Short, slim sample tubes must be filled at the same height as tall ones. Design the piece that raises one in a carousel pocket.

Requirements, with heights from the pocket's floor:
1. The tube is 29 mm across and 104 mm long, with a flat bottom, and weighs 0.113 kg full. Its rim stands at 150 mm, within 1 mm.
2. The rim may lean by 3 mm at most, or powder misses it.
3. The pocket's bore is 44.94 mm and 31.5 mm deep. Its floor is 2.5 mm thick, with a 36 mm hole.
4. An O-ring of 1.5 mm cord, in a groove 47.4 mm across at 5.5 mm, holds the piece. It goes in and out by hand.
5. A laser below looks up the axis and must see the tube's own floor.
6. It is washed, and used at 15 to 35 °C. Ten are needed a year.

Lean decides this piece, because the tube's rim is 150 mm above a shallow grip. A foot of 44.8 mm fills the pocket to 14.5 mm, and a 35.9 mm pilot drops into the hole in the pocket's floor. Together they guide over 17 mm. Half-plays of 0.07 and 0.05 mm then allow 0.12 / 17 = 0.4°, or 1.1 mm at the rim. The tube's own play of 0.3 mm over 32 mm adds 1.0 mm, which makes about 2 mm of the 3 allowed.

The tube stands on a floor at 46.5 mm, so its rim is at 150.5 mm. Above the 29.3 mm bore the mouth opens to 33 mm, to guide the tube in.

A 12 mm hole runs through floor, stem and foot for the laser. The stem is 20 mm across, which leaves a 4 mm wall.

It is turned from acetal bar: light, washable and slippery on the O-ring. A 2 mm taper on the foot eases it past the ring.

The part in CadQuery (millimetres):

```python
"""Tube holder. Foot and pilot guide it over 17, so that its own lean shifts the tube's mouth by about 1, and the tube's play adds 1 more; z = 0 is the pocket's floor."""

import cadquery as cq

EDGE = 0.3
POCKET_BORE = 45  # as turned; it closes to 44.94 when the pocket is pressed into the carousel's disc
POCKET_FLOOR = 2.5
POCKET_SIGHT = 36
HOLDER_SIGHT = 12
INSERT_D = POCKET_BORE - 0.2  # what stands in a pocket stays free in the pressed-in bore when warm, squeezes its O-ring by an eighth, and pulls out at about 50 N
INSERT_NOSE_D, INSERT_NOSE_L = 43.7, 2  # a lead-in of 15 degrees
SLIM_TUBE = (29, 104, 1.5)
HOLDER_STEM, HOLDER_CUP_Z, HOLDER_D, HOLDER_H, HOLDER_MOUTH, HOLDER_FLOOR_Z = 20, 44, 39, 88.5, 33, 46.5
HOLDER_FOOT_H, HOLDER_PILOT = 14.5, POCKET_SIGHT - 0.1  # the foot fits the pocket's bore, and its pilot the hole in the floor


def half_section(*corners):
    """Half the section of a turned piece, from corners (diameter, z)."""
    return cq.Workplane("XZ").polyline([(d / 2, z) for d, z in corners]).close()


bore = SLIM_TUBE[0] + 0.3
holder = half_section(
    (HOLDER_SIGHT, -POCKET_FLOOR), (HOLDER_PILOT - 2 * EDGE, -POCKET_FLOOR), (HOLDER_PILOT, -POCKET_FLOOR + EDGE), (HOLDER_PILOT, 0),
    (INSERT_NOSE_D, 0), (INSERT_D, INSERT_NOSE_L), (INSERT_D, HOLDER_FOOT_H), (HOLDER_STEM, HOLDER_FOOT_H), (HOLDER_STEM, HOLDER_CUP_Z), (HOLDER_D, HOLDER_CUP_Z),
    (HOLDER_D, HOLDER_H - EDGE), (HOLDER_D - 2 * EDGE, HOLDER_H), (HOLDER_MOUTH, HOLDER_H), (HOLDER_MOUTH, HOLDER_H - 6),
    (bore, HOLDER_H - 10), (bore, HOLDER_FLOOR_Z), (HOLDER_SIGHT, HOLDER_FLOOR_Z),
).revolve(360, (0, 0, 0), (0, 1, 0))

result = holder
```
